- Body of a robot's right hand; holds five digits and their actuators. 50 a year.
- Datum: wrist centre; z up the forearm, y back, x to the gripping side.
- Wrist: 33 mm sensor, z −19 to −28; plate to z −33, 31 mm round and widened to the blade's outer corners; below it a blade, x −13.5 to −8.5, y ±15, to z −48.5, with M4 threads at y ±9, z −41. A 3 mm cable comes down the middle. Above the sensor, a flange to z −14, y −14 to 22; on it two actuator rods, whose 12.6 mm round ends stand at x ±11, y 17, z 0.
- Finger actuators at x −4, knuckles at (y, z) −28.5, −92; −9.5, −95; 9.5, −92; 28.5, −88. Each: 12 × 10 mm, tail 32 mm above the knuckle, then a 6 mm lug with an M2.5 thread facing the back of the hand.
- Thumb: same actuator, head at 7, −25, −40, tail to the rear, thread to the gripping side; the thumb swings 90° about z.
- Forearm mouth: 61 mm inside, 9 mm above datum; the hand tilts by 45°.
- Load: 5 kg at z −75.

Five actuator pockets, cable ways and a rounded outside point to sintered nylon. The palm is one nearly solid piece, painted.

The actuators slide into pockets with 0.2 mm of play, each held by one sunk M2.5 screw over 1.5 mm of nylon, so any digit comes out alone. Neighbouring finger pockets are 19 mm apart and leave 8.6 mm of nylon between them above the knuckles. The thumb's pocket lies across, above the middle fingers' tails, and the front is cut away where the thumb swings.

The blade stands in a slot. 5 kg pulling square to it gives 49 × 0.034 = 1.7 Nm about the screws, spread over 30 × 15.5 mm: about 1.4 MPa at the ends. The two M4 clamp 3 mm of nylon on the blade from the back of the hand. Sintered nylon strays by about 0.3 mm: with a slot only 0.15 mm wider than the blade, and 0.1 mm of play a side in the plate's seat, the plate might not go in. So the slot is 5.4 × 30.4 mm and the seat has 0.2 mm of play a side, which leaves 0.1 mm in all at the worst. The slot's play in thickness lies toward the gripping side, away from the face that the screws clamp.

Above the plate only a 2 mm wall remains round the sensor, slim enough to tilt into the forearm's mouth. A shaft in the middle and a cross channel at z −53 to −64 take the leads.

CAD program (build123d, mm):

```python
"""Right palm."""

import math
from functools import cache
from itertools import accumulate
from build123d import *

LEFT = 1
CLEAR = {2.5: 2.9, 3: 3.4, 4: 4.5, 5: 5.5, 6: 6.6, 8: 9}
COUNTERBORE = {2.5: 5.2, 3: 6.2, 4: 8, 5: 9.5, 6: 11}
SENSOR_UNDER = -28
PLATE_UNDER = SENSOR_UNDER - 5
BLADE_X, BLADE_HALF, BLADE_END, BLADE_SCREWS = (8.5, 13.5), 15, -48.5, ((-9, -41), (9, -41))  # the palm plate's blade
FINGER_X = 4
KNUCKLES = {"index": (-28.5, -92), "middle": (-9.5, -95), "ring": (9.5, -92), "little": (28.5, -88)}
MOTOR_TAIL, MOTOR_LUG, LUG_WALL = 32, (1, 6.2, 6), 1.5  # a finger actuator's length; its tail lug from and to, and its length; nylon under its screw
THUMB_ROOT = (-7, -25, -40)
SEAM = 0.6
PALM_SKIN = (
    (-88, -9, 17, -40, 40, 4), (-70, -12, 18, -40, 40, 4), (-50, -15, 19, -36, 37, 3.6), (-32, -18, 19, -28, 29, 3),
    (-18, -20, 20, -24, 26, (2.7, 4.2)), (0, -21, 21, -24, 27, (2.7, 4.2)))
OUT = (1, 0, 0)
IN = (-1, 0, 0)
BEHIND = (0, 1, 0)
CUT, FAR = Mode.SUBTRACT, 600


def polar(radius, degrees, centre=(0, 0)):
    return centre[0] + radius * math.cos(math.radians(degrees)), centre[1] + radius * math.sin(math.radians(degrees))


def outline(*corners):
    """A face through corners (u, v), or (u, v, radius) where the corner is rounded."""
    spots, ends, edges = [Vector(c[:2]) for c in corners], [], []
    for k, corner in enumerate(corners):
        here = spots[k]
        a, b = (spots[k - 1] - here).normalized(), (spots[(k + 1) % len(spots)] - here).normalized()
        radius, half = corner[2] if len(corner) > 2 else 0, math.radians(a.get_angle(b)) / 2
        leg = radius / math.tan(half)
        ends.append((here + a * leg, here + (a + b).normalized() * (radius / math.sin(half) - radius) if radius else None, here + b * leg))
    for (start, middle, end), following in zip(ends, ends[1:] + ends[:1]):
        if middle is not None:
            edges.append(Edge.make_three_point_arc(start, middle, end))
        if (following[0] - end).length > 1e-6:
            edges.append(Edge.make_line(end, following[0]))
    return Face(Wire(edges))


def belt(*wheels):
    """A face drawn tight round circles (u, v, radius), listed anticlockwise; a negative radius is a hollow."""
    runs, edges = [], []
    for (u, v, r), (p, q, s) in zip(wheels, wheels[1:] + wheels[:1]):
        angle = math.degrees(math.atan2(q - v, p - u) - math.acos((r - s) / math.hypot(p - u, q - v)))
        runs.append((angle, polar(r, angle, (u, v)), polar(s, angle, (p, q))))
    for (u, v, r), before, after in zip(wheels, runs[-1:] + runs[:-1], runs):
        turn = (after[0] - before[0]) % 360 - (360 if r < 0 else 0)
        if r:
            edges.append(Edge.make_three_point_arc(before[2], polar(r, before[0] + turn / 2, (u, v)), after[1]))
        edges.append(Edge.make_line(after[1], after[2]))
    return Face(Wire(edges))


def oblong(u0, u1, v0, v1, radius=0):
    return outline((u0, v0, radius), (u1, v0, radius), (u1, v1, radius), (u0, v1, radius))


def stroke(width, *spots):
    """A narrow band along a polyline."""
    spots = [Vector(p) for p in spots]
    ways = [(b - a).normalized().cross(Vector(0, 0, 1)) for a, b in zip(spots, spots[1:])]
    mitres = [(a + b) * (width / 2 / (1 + a.dot(b))) for a, b in zip(ways[:1] + ways, ways + ways[-1:])]
    return outline(*[tuple(p + m)[:2] for p, m in zip(spots, mitres)], *[tuple(p - m)[:2] for p, m in zip(spots, mitres)][::-1])


VIEWS = {"x": (Plane.YZ, Vector(1, 0, 0)), "y": (Plane.XZ, Vector(0, 1, 0)), "z": (Plane.XY, Vector(0, 0, 1))}


def prism(axis, sketch, start=-FAR, end=FAR):
    """The sketch drawn out along x (it holds y and z), y (x and z) or z (x and y)."""
    plane, way = VIEWS[axis]
    return Solid.extrude(Pos(way * start) * (plane * sketch), way * (end - start))


def slab(axis, start, end, *sketches, mode=Mode.ADD):
    """Extrudes sketches from start to end along an axis of the piece."""
    plane, way = VIEWS[axis]
    extrude([Pos(way * start) * (plane * sketch) for sketch in sketches], amount=end - start, dir=way, mode=mode)


def peg(place, diameter, start, end):
    """A cylinder along the z axis of a place."""
    return Solid.make_cylinder(diameter / 2, end - start, Plane(place * Pos(0, 0, start)))


def facing(point, normal, across=None, side=LEFT):
    """The place at a point whose z axis is the normal; mirrored for the right side."""
    flip = lambda v: (side * v[0], v[1], v[2])
    across = across or ((0, 0, 1) if abs(normal[2]) < 0.9 else (1, 0, 0))
    return Plane(flip(point), x_dir=flip(across), z_dir=flip(normal)).location


def cut(*tools):
    add([solid for tool in tools for solid in (tool if isinstance(tool, list) else [tool])], mode=CUT)


def counterbored(place, size, under, over):
    """A clearance hole for a screw whose head bears on the place."""
    return [peg(place, CLEAR[size], -under, 0), peg(place, COUNTERBORE[size], 0, over)]


def section(z, x0, x1, y0, y1, front, back):
    """One row of a skin: four corner curves, as full as a superellipse of that power."""
    x, y, edges = (x0 + x1) / 2, (y0 + y1) / 2, []
    for across, deep, power in ((x1 - x, y1 - y, back), (x0 - x, y1 - y, back), (x0 - x, y0 - y, front), (x1 - x, y0 - y, front)):
        full = (2 ** (-1 / power) - 0.707) / 0.23
        handle, corner = 0.39 + 0.61 * full, 0.79 + 0.21 * full
        poles = [(x + across * u, y + deep * v, z) for u, v in ((1, 0), (1, handle), (corner, corner), (handle, 1), (0, 1))]
        edges.append(Edge.make_bezier(*poles[:: 1 if across * deep > 0 else -1]))
    return Wire(edges)


def even(rows, count=20):
    """Rows at even steps, each with its slopes, on curves that pass through the given ones and never overshoot them."""
    rows = [(*r[:5], *(r[5] if isinstance(r[5], tuple) else (r[5], r[5]))) for r in rows]
    steps = [math.hypot(b[0] - a[0], max(abs(v - u) for u, v in zip(a[1:5], b[1:5]))) for a, b in zip(rows, rows[1:])]
    rates = [[(v - u) / h for u, v in zip(a, b)] for a, b, h in zip(rows, rows[1:], steps)]
    slopes = [rates[0], *([2 * p * q / (p + q) if p * q > 0 else 0 for p, q in zip(a, b)] for a, b in zip(rates, rates[1:])), rates[-1]]
    starts = [0, *accumulate(steps)]

    def row(s):
        k = max(i for i in range(len(steps)) if starts[i] <= s or not i)
        t, h = (s - starts[k]) / steps[k], steps[k]
        return [(1 + 2 * t) * (1 - t) ** 2 * a + t * (1 - t) ** 2 * h * p + t * t * (3 - 2 * t) * b + t * t * (t - 1) * h * q
                for a, b, p, q in zip(rows[k], rows[k + 1], slopes[k], slopes[k + 1])]

    laid = [row(starts[-1] * i / (count - 1)) for i in range(count)]
    return [(r, [b - a for a, b in zip(laid[max(k - 1, 0)], laid[min(k + 1, count - 1)])]) for k, r in enumerate(laid)]


@cache
def skin(rows, depth=0):
    """The smooth solid through a skin's rows, or the one that lies so deep under it. Under a domed end it stops short; it runs past an open one."""
    sections, laid = [], even(rows)
    for k, (row, rate) in enumerate(laid):
        leans = [math.atan2(way * rate[i], rate[0]) for i, way in ((1, -1), (2, 1), (3, -1), (4, 1))]
        weights = [math.tan(lean) ** 2 + 1e-6 for lean in leans]
        rise = depth * sum(w * math.sin(lean) for w, lean in zip(weights, leans)) / sum(weights)
        sides = [row[i] - way * (depth - rise * math.sin(lean)) / math.cos(lean) for (i, way), lean in zip(((1, -1), (2, 1), (3, -1), (4, 1)), leans)]
        if depth and k in (0, len(laid) - 1) and abs(rise) < 0.8 * abs(depth):
            rise = 0.5 if k else -0.5
        sections.append(section(row[0] + rise, *sides, *row[5:]))
    return Solid.make_loft(sections)


def palm_plate_outline():
    return belt((0, 0, 15.5), *[(BLADE_X[1] - 1, way * (BLADE_HALF - 1), 1) for way in (-1, 1)])


def grown(sketch, by=SEAM):
    return Face(sketch.outer_wire().offset_2d(by, kind=Kind.INTERSECTION))


def engrave(rows, depth, *tools):
    """Sinks what lies within the tools so deep into the skin."""
    cut(*[list((tool - skin(rows, depth)).solids()) for tool in tools])


TONGUE = 5
THUMB_LEAD_X = THUMB_ROOT[0] + 7.4


def thumb_motor_seat(side=LEFT):
    """The swing actuator lies across the palm, its tail toward the little finger."""
    return facing(THUMB_ROOT, BEHIND, IN, side)


def lug_screw(wall=LUG_WALL):
    """The one screw that holds a finger actuator, in the actuator's frame."""
    return facing((MOTOR_LUG[1] + wall, 0, MOTOR_TAIL + MOTOR_LUG[2] / 2), OUT)


def motor_room(place):
    start, end, length = MOTOR_LUG
    return [place * prism("y", oblong(-6.2, 6.2, -8, MOTOR_TAIL + 0.2), -TONGUE - 0.2, TONGUE + 0.2),
            place * prism("y", oblong(start - 0.2, end, MOTOR_TAIL, MOTOR_TAIL + length + 0.2), -3.2, 3.2), *counterbored(place * lug_screw(), 2.5, LUG_WALL, 20)]


PALM_PLUGS = ((0, (0.5, -0.85, 0)), (-13, IN), (3, IN))


def blade_screws(side=LEFT):
    return [facing((BLADE_X[1] + 3, y, z), OUT, side=side) for y, z in BLADE_SCREWS]


@cache
def make_left_palm():
    x, y, z = THUMB_ROOT
    with BuildPart() as palm:
        add(skin(PALM_SKIN) & prism("x", oblong(-60, 60, -100, -0.5)))
        engrave(PALM_SKIN, 0.6, prism("y", stroke(1, (13, -30), (11, -50), (12, -79))), *[peg(facing((0, y, -14), way), 3.5, 0, 40) for y, way in PALM_PLUGS])
        cut(skin(PALM_SKIN, 2) & prism("x", oblong(-60, 60, SENSOR_UNDER, 10)))
        for across, knuckle in KNUCKLES.values():
            cut(motor_room(Pos(FINGER_X, across, knuckle)), prism("x", oblong(across - 9.5, across + 9.5, -110, knuckle + 8.2)))
        cut(motor_room(thumb_motor_seat()), prism("z", belt((x, y, 8.2), (-40, y + 22, 4), (-40, -60, 4), (x + 6, -60, 4)), z - 9, z + 9))
        # Sintered nylon strays by 0.3; the slot's play in thickness lies toward the gripping side, away from the face that the screws clamp
        slab("z", PLATE_UNDER, 0, grown(palm_plate_outline(), 0.2), mode=CUT)
        slab("z", BLADE_END - 0.5, 0, oblong(BLADE_X[0] - 0.4, BLADE_X[1], -BLADE_HALF - 0.2, BLADE_HALF + 0.2, 0.8), mode=CUT)
        cut(*[counterbored(place, 4, 9.5, 10) for place in blade_screws()], prism("z", oblong(-3, 4, -9.5, 4, 2.5), -62, 0))
        cut(prism("x", oblong(-33, 33, -64, -53, 3), -2, FINGER_X + MOTOR_LUG[0]), prism("y", oblong(x, THUMB_LEAD_X + 1.5, z - 1.5, z + 1.5), y, 0))
    return palm.part


result = mirror(make_left_palm(), Plane.YZ)
```
